Between a motor shaft and its encoder spindle, a small coupler must pass rotation without any lost motion, because the encoder reads 24 bits a turn, yet accept a small offset between the axes and 0.6 mm of end float each way. The two shaft ends are 12 mm across and face each other 3.2 mm apart, each with a slot across it 3 mm wide (+0.02) and 2.5 mm deep, the two slots at right angles. Torque is only what two small bearings and a glass disc need, the surroundings reach about 90 °C, and everything turns inside a 14 mm bore. Annual quantity: 20,000.

Two crossed slots call for an Oldham cross: a disc with a tongue on each face, the tongues at right angles. Each slides along its own slot, and together they take up the offset.

I mould it in PPS with 40% glass, which stays stiff and keeps its size at 90 °C. The mould parts through the middle of the disc.

The disc is 12 mm across and 1 mm thick. The tongues are 11 mm long and 3 mm high, with bevelled edges to find the slots. The coupler is 7 mm from tip to tip, and the floors of the slots lie 3.2 + 2 × 2.5 = 8.2 mm apart, so 0.6 mm stays free at each tip.

Lost motion depends on the tongues' 3 mm width. Moulding alone will not hold that closely enough against slots that vary by 0.02 mm, so the couplers are sorted in grades of 0.005 mm and matched to each pair of slots.

Sorting alone is not enough. A solid tongue that slides freely can still be a whole grade, 0.005 mm, narrower than its slot. Over its 11 mm it then turns 0.005 / 11 = 0.00045 rad each way, and the two tongues together 0.0009 rad, about 2,400 of the encoder's steps. So each tongue has a slit 1 mm wide and 3 mm deep along its middle and is matched slightly over its slot, and its two halves press on the walls. The disc is thin for their sake: even at the end of the float, the mouth of the slot stays 0.5 mm clear of the disc, where the halves can still give.

Each slot is measured, and its tongue comes from the first grade that begins at or above that width. The tongue is then 0 to 0.010 mm over its slot, and each half gives by 0.005 mm at most. Slots of 3.000 to 3.020 mm need five grades, from 3.000 to 3.025 mm. The mould has changeable inserts for each tongue in five widths, 0.005 mm apart, because the two slots of a pair can differ. The program draws the narrowest tongue, 3 mm.

CAD program (CadQuery, mm):

```python
"""Coupler. An Oldham cross: each tongue is slit, so that its halves press on the walls of its slot, and the long edges of its tip are bevelled to find it. z = 0 is its middle."""

import cadquery as cq

COUPLER_D = 12
COUPLER_T = 1                    # thin: the slot's mouth never reaches the root of a tongue
TONGUE_W = 3                     # the narrowest: five grades of 0.005 go up to 3.025
TONGUE_H = 3
SLIT_W = 1                       # lets the halves of a tongue give


half, end = TONGUE_W / 2, COUPLER_T / 2 + TONGUE_H
slit, root = SLIT_W / 2, COUPLER_T / 2
cross = cq.Workplane("XY").circle(COUPLER_D / 2).extrude(COUPLER_T / 2, both=True)
for plane, side in (("YZ", 1), ("XZ", -1)):
    tongue = [(half, 0), (half, end - 0.6), (half - 0.5, end), (slit, end), (slit, root),
              (-slit, root), (-slit, end), (0.5 - half, end), (-half, end - 0.6), (-half, 0)]
    cross = cross.union(
        cq.Workplane(plane)
        .polyline([(u, side * z) for u, z in tongue])
        .close()
        .extrude(COUPLER_D / 2 - 0.5, both=True)
    )

result = cross
```
